All finger joints of our artificial hand turn on one kind of pin, 75 a year. A joint is a nylon tongue, 11 mm wide, between two nylon cheeks 11.5 mm apart. The tongue turns freely on the pin through a plastic bush; the cheeks must hold it fast. Bush and cheeks are reamed to suit you, up to 3 mm.

Measured from the joint's middle plane, one cheek has a round recess 4 mm across for access, with its floor at 7.4 mm in some joints and 7.8 mm in others. On the far side nothing may stand out beyond 8.5 mm.

In the worst knock each side of the pin takes 150 N from the tongue at 4.7 mm and gives it to the cheek at 6.6 mm. Joints must come apart again for repair. Use is indoors, with bare hands touching the joints.

The knock bends the pin with 150 × 1.9 = 285 N mm on each side. At 2.5 mm diameter that is 285 / 1.53 = 186 MPa; at 2 mm it would be 363 MPa, above the roughly 345 MPa at which annealed 420 stainless yields. So it is 2.5 mm, in 420, which resists rust from handling.

The pin is pressed into both cheeks, with holes 0.03 mm smaller. It needs no clip, and the bush turns on it with clearance. A head 3.5 mm across and 0.5 mm thick stops it on the recess's floor, so the fitter presses until it seats and does not measure. For repair it is pushed out from the other end.

The shank is 15.6 mm long. It ends 7.8 or 8.2 mm beyond the middle plane, depending on the recess, so one length serves every joint. A 0.3 mm chamfer leads it into the second cheek. It is turned from bar in one pass and parted off behind the head.

CAD program (FreeCAD, mm):

```python
"""Hinge pin. z = 0 is the head's underside, which lies on the recess's floor, 7.4 or 7.8 mm from the joint's middle plane; the shank runs along +z, toward the far cheek."""

import FreeCAD as App
import Part
from FreeCAD import Vector

PIN_D = 2.5
PIN_L = 15.6
PIN_CHAMFER = 0.3
PIN_HEAD_D = 3.5
PIN_HEAD_H = 0.5

shank = Part.makeCylinder(PIN_D / 2, PIN_L - PIN_CHAMFER)
tip = Part.makeCone(PIN_D / 2, PIN_D / 2 - PIN_CHAMFER, PIN_CHAMFER, Vector(0, 0, PIN_L - PIN_CHAMFER))
head = Part.makeCylinder(PIN_HEAD_D / 2, PIN_HEAD_H, Vector(0, 0, -PIN_HEAD_H))
pin = shank.multiFuse([tip, head]).removeSplitter()

result = pin
Part.show(result)
```
